- Grips a corrugated coolant hose in mid-span, so that a single screw beside it can anchor it to a post.
- Datum: the hose's axis, z up, y towards the screw.
- Hose crests measure 21.7 mm, one every 3.5 mm. The cushion goes on from the side.
- A 6 mm steel sleeve stands upright at y = 15, around the screw.
- A steel band, 5 mm wide and 0.76 mm thick, wraps the far side at 13.24 mm inside radius. It runs on in two flat arms, their inner faces at z = -13.24 and 13.24, to 10 mm eyes above and below the sleeve. The screw draws the eyes 1 mm together.
- The hose may push sideways with up to 410 N at proof pressure.
- 5 to 70 °C, with possible glycol drips.
- 2,000 a year.

EPDM stands the glycol and grips the steel crests without wearing them; compression moulding forms the whole shape at once.

The body is a ring of 14 mm radius with a square lug that reaches y = 21, 3 mm past the sleeve. Its bore of 20.7 mm is 0.5 mm tight a side, and its 18 mm width covers five crests.

A slit runs from the bore out through the end of the lug, so the cushion opens like a jaw and slips over the hose. It is 1.5 mm wide. The band closes by 1 mm, so the slit never shuts fully and the squeeze goes into the hose.

The sleeve has a 6 mm hole through the lug, with 1.65 mm of rubber between it and the bore. The band and its eyes lie in a channel 0.76 mm deep, which keeps them from sliding along the hose. Outer edges are rounded by 1.2 mm.

CAD program (CadQuery, mm):

```python
"""Collar cushion."""

import cadquery as cq

CUSHION_BORE, CUSHION_R, CUSHION_W, CUSHION_EDGE = 20.7, 14, 18, 1.2
BAND_T = 0.76
BAND_W = 5
EYE_D = 10
SCREW_HOLE = 4.5
SLIT = 1.5
SLEEVE_D = 6
COLLAR_SCREW, LUG_END = 15, 21
COLLAR_EYES = [(0, COLLAR_SCREW)]


def collar_block(inset):
    """A solid disc with a square lug, inset from the cushion's outside."""
    r = CUSHION_R - inset
    return (
        cq.Workplane("YZ")
        .moveTo(0, r)
        .lineTo(LUG_END, r)
        .lineTo(LUG_END, -r)
        .lineTo(0, -r)
        .threePointArc((-r, 0), (0, r))
        .close()
        .extrude(CUSHION_W / 2, both=True)
    )


def band_room(eyes, core):
    """The room of a strip with round eyes that lies on that core."""
    strip = (
        cq.Workplane("XY")
        .rect(BAND_W, 2 * eyes[-1][1] + SCREW_HOLE)
        .extrude(2 * CUSHION_R, both=True)
    )
    discs = (
        cq.Workplane("XY")
        .pushPoints(eyes)
        .circle(EYE_D / 2)
        .extrude(2 * CUSHION_R, both=True)
    )
    return strip.union(discs).cut(core)


def cushion_bore():
    """The bore, and the slit by which a cushion opens."""
    slit = (
        cq.Workplane("YZ")
        .rect(LUG_END, SLIT, centered=(False, True))
        .extrude(CUSHION_W / 2, both=True)
    )
    return (
        cq.Workplane("YZ")
        .circle(CUSHION_BORE / 2)
        .extrude(CUSHION_W / 2, both=True)
        .union(slit)
    )


sleeve_holes = (
    cq.Workplane("XY")
    .pushPoints(COLLAR_EYES)
    .circle(SLEEVE_D / 2)
    .extrude(2 * CUSHION_R, both=True)
)

cushion = (
    collar_block(0)
    .edges("<X or >X or >Y")
    .fillet(CUSHION_EDGE)
    .cut(band_room(COLLAR_EYES, collar_block(BAND_T)))
    .cut(cushion_bore())
    .cut(sleeve_holes)
)

result = cushion
```
